The lower lip of a telescopic boom tube carries the next tube on a sliding pad and needs backing from below. The tube is 100 mm wide with 5 mm walls and 10 mm corner radii, so its underside is flat over 80 mm. The pad inside is 70 mm wide and presses down with up to 15 kN when an 800 kg pane hangs from the boom. Two M6 screws hold the pad from below, 24 and 44 mm behind the lip's front edge; their heads are 10.5 mm across and must stay reachable. With the boom drawn in, the surrounding tube ends 61 mm behind that edge. One per boom, 60 a year, exposed to weather.

Left alone, the tube's lower wall would fold. Taken as a simple strip between the side walls, it bends with 15 kN / 2 x 30 mm = 225 N m. A 5 mm wall over 54 mm has a section modulus of only 225 mm³, which means 1,000 MPa.

A 12 mm strap across the lip carries this instead. Even at its weakest line, through both screw holes, 720 mm³ remain and the stress is about 310 MPa, below the 355 MPa yield of S355. The welded ends and the tube's own wall bring the true figure down.

The strap is 80 mm wide, the whole flat of the tube, so its welds lie beside the side walls. Its 54 mm length fits ahead of the surrounding tube with 4 mm to spare. Two 12 mm holes let the screw heads through. It is laser-cut plate.

CAD program (CadQuery, mm):

```python
"""Lip strap. x runs forward along the boom from its pivot, and the lip's front edge lies at x = 1349; z = 0 is the strap's underside, and its top meets the tube."""

import math
import cadquery as cq

MITRE = 20
SECTIONS = [(120, 180, -42, 1255), (100, 160, -40, 1320), (80, 140, -35, 1385), (60, 120, -30, 1500)]  # width, height, heel, mouth
TOP_PAD_W = (80, 60, 40)
STRAP_U, STRAP_T = (1292, 1346), 12  # its two ends along the boom, under the lower lip of the 100 mm wide tube, and its thickness
MOUTH_PAD_U = 34
MOUTH_PAD_PITCH = 20


def mouth(k, v):
    """Where the mitred mouth of boom section k lies at height v."""
    return SECTIONS[k][3] - v * math.tan(math.radians(MITRE))


def pad_u(k, s):
    """The middle of the wear pad in the mouth of section k, at its top (s = 1) or bottom."""
    return round(mouth(k, s * SECTIONS[k][1] / 2) - MOUTH_PAD_U)


def pad_screws(k, s):
    return [pad_u(k, s) + e * MOUTH_PAD_PITCH / 2 for e in (-1, 1)]


strap = (
    cq.Workplane("XY")
    .moveTo(sum(STRAP_U) / 2, 0)
    .rect(STRAP_U[1] - STRAP_U[0], TOP_PAD_W[0])
    .extrude(STRAP_T)
    .edges("|Z")
    .fillet(4)
    .faces(">Z")
    .workplane(origin=(0, 0, 0))
    .pushPoints([(u, 0) for u in pad_screws(1, -1)])
    .hole(12)
)

result = strap
```
